This part sits on a centrifuge's motor shaft and carries a rotor that users lift off by hand. Heights count up from the shaft's shoulder.
- Shaft: 10 mm below the shoulder, 8.02 mm above it, 15 mm long.
- Rotor hub: conical seat of 25° half angle, 19 mm across at 8.5 mm; above it a 10 mm bore up to the hub's top at 30 mm. Below the cone the bore is 20.5 mm.
- A 3 x 24 mm cross pin at 11.5 mm drives the hub's slots and also secures this part to the shaft.
- Hand nut: M8 x 1.25, seated on the hub's top, tightened with 2 N·m. The cover's stem ends at 50.5 mm.
- Rubber collar round the shaft, 12 to 14.4 mm across, top at -1 mm. Spills must not get over it.
- 170 W, 14,000 rpm; buffer and 70% ethanol.
- 4,000 a year.

The rotor must run true at 14,000 rpm and still come off by hand. A cone centres it without play. At 25° half angle it is too steep to stick. Above it a 9.96 mm guide keeps the rotor upright in its 10 mm bore.

The spindle is turned from 303 stainless, which cuts cleanly and stands ethanol and brief contact with buffer. Salty buffer that dries on it can pit it, so spills must be wiped off with water. Its seat, bore and thread are round about one axis.

The 8.00 mm bore is a press fit on the shaft, and the cross pin secures it. Torque is only 170 / 1,466 = 0.12 N·m.

The M8 thread ends in a 6.2 mm relief, the thinnest section. Tightening with 2 N·m pulls with about 2 / (0.2 x 0.008) = 1,250 N, or 41 MPa there.

The foot reaches 2.5 mm below the shoulder and has a 16.5 mm recess that covers the rubber collar. Liquid drips off the outer edge, below the collar's top.

CAD program (build123d, mm):

```python
"""Spindle. Z = 0 is its foot, 2.5 mm below the shaft's shoulder.
SPINDLE_Z, HUB_Z and SPINDLE_TOP are heights in the whole centrifuge."""

import math
from build123d import *

UP = (Align.CENTER, Align.CENTER, Align.MIN)


def tan(degrees):
    return math.tan(math.radians(degrees))


MOTOR_SHAFT_D = 8
SPINDLE_Z, SPINDLE_D, SPINDLE_BORE, DRIP_D, DRIP_H = 174, 20, 18.5, 16.5, 2.5
HUB_Z, CONE_D, CONE_ANGLE, GUIDE_D, GUIDE_H = 185, 19, 25, 10, 18  # a cone too steep to stick
PIN_HOLE = 3
ROTOR_THREAD = 8
SPINDLE_TOP = 214.5


def turned(profile):
    """A round body from its half section, as (radius, z)."""
    with BuildPart() as part:
        with BuildSketch(Plane.XZ):
            Polygon(*profile, align=None)
        revolve(axis=Axis.Z)
    return part.part


def on_cone(d):
    """Radius and height at which the rotor's seat is d across, counted up from where it is CONE_D across."""
    return d / 2, (CONE_D - d) / 2 / tan(CONE_ANGLE)


CONE_Z, SPINDLE_L = HUB_Z - SPINDLE_Z, SPINDLE_TOP - SPINDLE_Z
DRIVE_PIN_Z, RELIEF = CONE_Z + 3, 2.5
SPINDLE = [(ROTOR_THREAD / 2 - 0.8, SPINDLE_L), (ROTOR_THREAD / 2, SPINDLE_L - 0.8), *[(r, CONE_Z + z) for r, z in (
    (ROTOR_THREAD / 2, GUIDE_H + RELIEF), (3.1, GUIDE_H + RELIEF), (3.1, GUIDE_H), (GUIDE_D / 2 - 0.02, GUIDE_H), on_cone(GUIDE_D - 0.04), on_cone(SPINDLE_D))], (SPINDLE_D / 2, 0)]


def stacked(*steps):
    """Cylinders along Z, as (diameter, from, to)."""
    with BuildPart() as part:
        for d, low, high in steps:
            with Locations((0, 0, low)):
                Cylinder(d / 2, high - low, align=UP)
    return part.part


with BuildPart() as part:
    add(turned([(0, SPINDLE_L), *SPINDLE, (0, 0)]))
    add(stacked((DRIP_D, 0, DRIP_H), (MOTOR_SHAFT_D, DRIP_H, SPINDLE_BORE)), mode=Mode.SUBTRACT)
    with Locations((0, 0, DRIVE_PIN_Z)):
        Cylinder(PIN_HOLE / 2, SPINDLE_D, rotation=(90, 0, 0), mode=Mode.SUBTRACT)

result = part.part
```
